A waste-bottle closure has a port block that must stay still while this piece screws it down on a GL45 glass neck (cap thread 45.3 mm major, 42.6 mm minor, pitch 4 mm). Taking the upper face of the block's flange as datum, the flange is 41.8 mm across and 2 mm thick, and the glass rim lies 5.25 mm below. Above the datum stands a 37.6 mm body with a bead: its underside widens at 30° to the axis, from 37.6 mm at height 2.2 to 38.8 mm at 3.2; it keeps that width to 4.1, and an 18° ramp returns to 37.6 mm at 5.9.

The piece goes on from above by hand, comes off for washing, and turns freely with 0.2 to 0.6 mm of end play. It clamps with 165 N at 1.5 N m. The neck is free for 24 mm below the rim, and 60 mm of width is available. It meets solvent vapour and 121 °C steam; 1,000 are needed a year.

Polypropylene stands the vapour and the steam, and injection moulding forms grip, thread and catch in one shot.

The shoulder presses on the flange. It is 2.3 mm thick, so its top meets the bead where that is 38.1 mm across, which leaves 0.3 mm of end play. A full ring of 38.1 mm would have to stretch over the bead. Instead the opening is 39.4 mm, clear of the bead, with two flats 38.1 mm apart that spring the collar oval. A 30° lead-in under each flat helps it on.

The flange seat is 42.4 mm, inside the 42.6 mm thread crests, so the threaded core can unscrew through them. The bore is drawn at the thread's 45.3 mm major diameter for 12.5 mm, about three turns.

Forty flutes, 0.7 mm deep, give grip and hold the collar while the core unscrews. They leave 1.7 mm of wall over the thread. A 48.5 mm relief at the mouth leads the neck in and keeps the 54 mm band from growing thick.

CAD program (build123d, mm):

```python
"""Collar: z = 0 at its mouth; screwed down, its shoulder meets the flange's upper face at z = 22.7."""

from math import radians, tan
from build123d import *

EDGE_R = 0.5
RAMP = 30  # to the axis, of lead-ins and of the bead's underside
COLLAR_H = 25
BAND_D, BAND_H = 54, 6
DRAFT = 1
GRIP_D, GRIP_TOP_D = 51, 49.6  # over the crests, at the band and at the top
FLUTES, FLUTE_R, FLUTE_DEPTH = 40, 2.9, 0.7
SHOULDER_T, OPENING_D = 2.3, 39.4  # the opening clears the bead
CATCH_AF, CATCH_LAND, CATCH_W = 38.1, 1, 12  # two flats in the opening, which spring the collar oval to pass the bead
GL45_D = 45.3
THREAD_FROM, THREAD_TO, RUN_OUT = 5.5, 18, 2  # the thread's groove runs out over half a turn
MOUTH_D, MOUTH_H = 48.5, 3  # relief that keeps the band's wall even and leads the neck in
SEAT_D = 42.4  # plain bore round the flange; inside the thread's crests, so that its core unscrews through them
CEILING = COLLAR_H - SHOULDER_T


def corner(sketch, d, z):
    """The corner of a half section at diameter d and height z."""
    return sketch.vertices().sort_by_distance((d / 2, z))[0]


lean, seat_from = tan(radians(DRAFT)), THREAD_TO + RUN_OUT
with BuildPart() as collar:
    with BuildSketch(Plane.XZ) as section:
        Polygon(
            (MOUTH_D / 2, 0), (BAND_D / 2, 0), (BAND_D / 2 - BAND_H * lean, BAND_H),  # band
            (GRIP_D / 2, BAND_H), (GRIP_TOP_D / 2, COLLAR_H),  # grip
            (OPENING_D / 2, COLLAR_H), (OPENING_D / 2 + SHOULDER_T * lean, CEILING),  # shoulder
            (SEAT_D / 2, CEILING), (SEAT_D / 2 + (CEILING - seat_from) * lean, seat_from),  # flange seat
            (GL45_D / 2, THREAD_TO), (GL45_D / 2, THREAD_FROM),  # thread
            (MOUTH_D / 2 - MOUTH_H * lean, MOUTH_H),  # mouth
            align=None)
        fillet([corner(section, GRIP_TOP_D, COLLAR_H), corner(section, SEAT_D, CEILING)], EDGE_R)
    revolve()
    with BuildSketch(Plane.YZ):
        root = CATCH_AF / 2 + (SHOULDER_T - CATCH_LAND) * tan(radians(RAMP))
        Polygon((root, CEILING), (root, COLLAR_H), (CATCH_AF / 2, COLLAR_H), (CATCH_AF / 2, COLLAR_H - CATCH_LAND), align=None)
        mirror(about=Plane.YZ)
    extrude(amount=CATCH_W / 2, both=True)
    with BuildPart(mode=Mode.PRIVATE) as flute:
        for d, z in ((GRIP_D, BAND_H), (GRIP_TOP_D, COLLAR_H)):
            with BuildSketch(Plane.XY.offset(z)), Locations((d / 2 - FLUTE_DEPTH + FLUTE_R, 0)):
                Circle(FLUTE_R)
        loft()
    with PolarLocations(0, FLUTES, start_angle=180 / FLUTES):
        add(flute.part, mode=Mode.SUBTRACT)

result = collar.part
```
